Two free-running casters carry the nose of a robotic mower, and this is the core of their wheels, 40,000 a year. Taking the wheel's centre as datum, it turns on a fixed 5.96 mm steel axle between fork legs whose faces stand 19 mm to each side, and a soft tyre is moulded round it to 76 mm diameter, which needs at least 6 mm of thickness and may be 35 mm wide. One wheel carries 23 N downhill and, for bumps, three times that, at about 100 rpm in wet grass and grit, without grease.

Slow running and a light load allow a plain plastic bore on the steel axle. Even 70 N on the 5 mm straight middle of the bore gives only 70 / (6 x 5) = 2.3 MPa. Polypropylene suits it: it does not swell in wet grass, and a soft tyre can be moulded onto it.

The hub is 37 mm long, which leaves about 0.5 mm to each leg of the fork and keeps the wheel upright. Its bore is 6.16 mm in the middle and opens to 6.5 mm at the ends, so the two core pins draw out to either side.

The rim is 62 mm across and 34 mm wide, which leaves 7 mm for the tyre. A 3.2 mm web in the middle plane joins it to the hub, with six thin ribs on each side. The piece is symmetrical about that plane, where the mould parts. The tyre later covers the gate's scar.

The model, in build123d:

```python
"""Caster wheel."""

import functools
import math
from build123d import *

DRAFT = 1.5
RIB_DRAFT = 0.7
FORK_GAP = 19
AXLE_D = 6
CASTER_RIM = 31


def tan(degrees):
    return math.tan(math.radians(degrees))


def profile(corners):
    """A face through corners (x, y) or (x, y, radius); a negative radius stands for a chamfer."""
    with BuildSketch() as sketch:
        clockwise = sum(a[0] * b[1] - a[1] * b[0] for a, b in zip(corners, [*corners[1:], corners[0]])) < 0
        Polygon(*[c[:2] for c in (corners[::-1] if clockwise else corners)], align=None)
        for c in corners:
            if len(c) > 2 and c[2]:
                (fillet if c[2] > 0 else chamfer)(sketch.vertices().sort_by_distance((*c[:2], 0))[0], abs(c[2]))
    return sketch.face()


def outline(half, inset=0.0):
    """A face symmetric about the x axis, from the corners of its left half."""
    face = profile([*half, *[(x, -y, r) for x, y, r in reversed(half)]])
    return Face(face.outer_wire().offset_2d(-inset)) if inset else face


def oblong(x, y, length, width, radius):
    return outline([(x - length / 2, width / 2, radius), (x + length / 2, width / 2, radius)]).translate((0, y, 0))


def prism(face, z0, z1, draft=DRAFT):
    """The face at z0, drawn to z1 and narrowing by the draft."""
    with BuildPart() as body:
        extrude(face, abs(z1 - z0), taper=draft)
    solid = body.solid()
    return (solid if (solid.center().Z > 0) == (z1 > z0) else solid.mirror(Plane.XY)).translate((0, 0, z0))


def turned(*corners):
    """A section (radius, z), revolved about z."""
    with BuildPart() as body:
        revolve(Plane.XZ * profile(corners), Axis.Z)
    return body.solid()


def rib(a, b, root, tip, thick=1.6):
    """A drafted rib from a to b, of that thickness at its tip."""
    length, turn = math.dist(a, b), math.degrees(math.atan2(b[1] - a[1], b[0] - a[0]))
    foot = oblong(length / 2, 0, length, thick + 2 * abs(tip - root) * tan(RIB_DRAFT), 0)
    return Location((*a, 0), turn) * prism(foot, root, tip, RIB_DRAFT)


def round_about(shape, count, start=0.0):
    return [shape.rotate(Axis.Z, start + 360 * k / count) for k in range(count)]


@functools.cache
def make_caster_wheel():
    hub, rim = FORK_GAP - 0.5, FORK_GAP - 2
    half = [(AXLE_D / 2 + 0.08, 2.5), (AXLE_D / 2 + 0.24, hub), (6.2, hub), (6.6, 1.6, -0.8), (CASTER_RIM - 3.1, 1.6, -1.2), (CASTER_RIM - 2.8, rim), (CASTER_RIM - 0.4, rim), (CASTER_RIM, 0.5)]
    with BuildPart() as wheel:
        add(turned(*half, *[(c[0], -c[1], *c[2:]) for c in reversed(half)]))
        add([spoke for way in (1, -1) for spoke in round_about(rib((5, 0), (CASTER_RIM - 2, 0), way, way * 13, 1.6), 6)])
    return wheel.part


result = make_caster_wheel()
```
